Two circuit boards with relays sit on the equipment deck of an unmanned helicopter, not far ahead of its petrol tank. This part shields them from drips and dust. Datum: deck surface, midway between the boards.

- Boards: 140 × 90 mm, centred 95 mm left and right, upper faces 11.6 mm above the deck. Allow 25 mm above them.
- Plugs stand in two rows on each board, 34 mm ahead of and behind its middle, up to 52 mm to each side of it. Their cables leave upward.
- A rubber sheet with a hole for each cable will be glued on top.
- The deck has two M5 threads, 20 mm ahead of and behind the datum.
- Other equipment starts 54 mm ahead and 54 mm behind.
- Engine vibration.
- 20 a year.

One cover over both boards needs only one seal and two screws. It is printed in PA12: at 20 a year a mould would not pay, and nylon stands petrol.

The box is 340 × 100 × 42 mm with 2.5 mm walls, open below. That leaves 2.5 mm round the boards' outer edges, 27.9 mm above them, and 4 mm to the equipment ahead and behind.

Four windows in the top, 122 × 14 mm, lie over the plug rows. Cables come straight up through them, and the flat surface between gives the rubber sheet its bond.

Both screws pass through 12 mm posts in the gap between the boards. The posts run the full height down to the deck, so tightening presses on solid nylon and not on the thin top.

The part in build123d (millimetres):

```python
"""Board cover."""

from build123d import *

TOP = (Align.CENTER, Align.CENTER, Align.MAX)
CLEAR = {3: 3.4, 4: 4.5, 5: 5.5, 6: 6.6, 8: 9, 10: 11}


def drilled(d, depth):
    Cylinder(d / 2, depth, align=TOP, mode=Mode.SUBTRACT)


BOARD = (140, 90)
BOARDS_AT = [(95, -814), (-95, -814)]
ENGINE_PLUGS = {"commands": (-33, -34), "stop": (18, -34), "supply": (46, -34), "pump": (-52, 34), "pickup": (-40, 34), "engine": (-17, 34), "level": (7, 34), **{f"switch {k + 1}": (19 + 11 * k, 34) for k in range(4)}}
HOOD = (340, 100, 42)
HOOD_WALL = 2.5
HOOD_SCREWS = (-20, 20)

long, wide, high = HOOD
with BuildPart() as cover:
    with BuildSketch():
        RectangleRounded(long, wide, 6)
    extrude(amount=high)
    offset(amount=-HOOD_WALL, openings=cover.faces().sort_by(Axis.Z)[0])
    with Locations(*[(0, y, high) for y in HOOD_SCREWS]):
        Cylinder(6, high, align=TOP)
        drilled(CLEAR[5], high)
    with BuildSketch(Plane.XY.offset(high)), GridLocations(2 * BOARDS_AT[0][0], 2 * ENGINE_PLUGS["pump"][1], 2, 2):  # the plugs pass here
        RectangleRounded(BOARD[0] - 18, 14, 3)
    extrude(amount=-HOOD_WALL, mode=Mode.SUBTRACT)

result = cover.part
```
